The tail cord of a bowed lyre turns from the soundboard down over the end of the box. This piece carries the cord there. Datum: tail face y 0, soundboard top z 0, in mm.

- Seat: the hardwood rim at z −3, inside a notch in the spruce soundboard, 26.4 wide and 4.5 deep, with inner corners of radius 1.1.
- Cord: 2 mm braid in two runs, 11 apart. It comes in 7 degrees above the soundboard and leaves 7 degrees off the tail face.
- Cord tension: 450 N in all, steady for years.
- The cord must touch neither the soundboard nor its edge.
- The soundboard shrinks across its width in dry air.
- 40 needed a year.

The cord turns by 76 degrees, so it presses with 2 × 450 × sin 38° = 554 N, at 45 degrees into the corner. Spruce would crush under that, so a hard piece has to carry it to the rim. I use blackened rosewood, milled from strip.

The downward share is 392 N. On a footprint of 26 × 4.5 mm that is 3.3 MPa on the rim, which hardwood bears. The equal share toward the head is held by the glue and by the end of the notch.

The width of 26 mm leaves 0.2 mm on each side for the spruce to shrink. The inner corners are rounded 1 mm to suit the notch. The top stands 3 mm above the soundboard, which lifts the cord clear of it. The outer top edge has a radius of 3 mm, so the 2 mm braid bends gently.

The model, in OpenSCAD:

```openscad
// Saddle.

$fn = 96;

TOP_THICK = 3;
SADDLE_WIDTH = 26;
SADDLE_THICK = 4.5;
SADDLE_TOP = 3;
SADDLE_R = 3;
FIT_R = 1;  // corners of the pieces that are let in
eps = 0.01;

module outline() {
    hull() {
        translate([-SADDLE_WIDTH / 2, 0])
            square([SADDLE_WIDTH, SADDLE_THICK - FIT_R]);
        for (side = [-1, 1])
            translate([side * (SADDLE_WIDTH / 2 - FIT_R), SADDLE_THICK - FIT_R])
                circle(r = FIT_R);
    }
}

// Waste outside the rounded top edge, along the whole width
module top_rounding() {
    translate([-SADDLE_WIDTH / 2 - eps, 0, SADDLE_TOP - SADDLE_R])
        rotate([90, 0, 90])
            linear_extrude(height = SADDLE_WIDTH + 2 * eps)
                difference() {
                    translate([-eps, 0])
                        square([SADDLE_R + eps, SADDLE_R + eps]);
                    translate([SADDLE_R, 0])
                        circle(r = SADDLE_R);
                }
}

difference() {
    translate([0, 0, -TOP_THICK])
        linear_extrude(height = TOP_THICK + SADDLE_TOP)
            outline();
    top_rounding();
}
```
